- Bearing for the turning handle of a cabinet door in a public street.
- Datum: the door's outer face. The door is 2 mm sheet with a 3 mm plate behind it, both with a 20.2 mm hole.
- Handle: 12 mm steel rod, straight up to 22 mm in front of the datum, then bent down. Its grip hangs 40 mm in front and 140 mm down, and its tip ends 4 mm from the door. A collar on the rod, 22 mm across and 4 mm thick, runs on the bearing's outer end.
- Inside, a cam's face lies 8.2 mm behind the datum. A wave washer between cam and bearing needs a gap of 0.5 to 0.9 mm.
- A lock cup, 38 mm across, stands 39.8 mm from the handle's axis.
- Motion: 90°, by hand.
- Load: someone hangs on the grip with 500 N.
- Outdoors; 300 a year.

The load that counts is a person on the handle. If the rod ran only in the 5 mm of sheet and plate, 500 N at 40 mm would press on the inner edge with 500 × 40/5 = 4 kN. A bush 24.5 mm long cuts that to 500 × 23/24.5 = 470 N.

It is turned and reamed from S235 bar, welded to the door and coated with it, but with its bore plugged and both ends masked. A coat of 0.08 mm on bore and rod would take 4 × 0.08 = 0.32 mm, and the play is only 0.2 mm. On both ends and the collar's inner face it would take 3 × 0.08 = 0.24 mm from the wave washer's 0.7 mm, and the 0.46 mm left is less than the 0.5 mm it needs. So the rod stays bare there too, as does that face of the collar, and all these faces are greased with waterproof grease against rust. Greased steel on steel is enough for a few slow quarter turns.

Outside it is 32 mm across, which leaves 4.8 mm to the lock cup, and 17 mm long. With the collar that makes 21 mm, just short of the rod's bend. A 20 mm spigot passes through door and plate and ends 7.5 mm behind the door's face, so the wave washer has its 0.7 mm.

The 12.2 mm bore lets the rod tilt by 0.2/24.5. That moves the handle's tip by 1.1 mm, well within its 4 mm from the door.

CAD program (CadQuery, mm):

```python
"""Handle bush."""

import cadquery as cq

HANDLE_D = 12
BUSH_D, BUSH_OUT, BUSH_SPIGOT, BUSH_IN = 32, 17, 20, 7.5

result = (
    cq.Workplane("XY")
    .circle(BUSH_D / 2)
    .extrude(BUSH_OUT)
    .faces("<Z")
    .workplane()
    .circle(BUSH_SPIGOT / 2)
    .extrude(BUSH_IN)
    .faces("<Z or >Z")
    .edges()
    .chamfer(1)
    .faces(">Z")
    .workplane()
    .hole(HANDLE_D + 0.2)
)
```
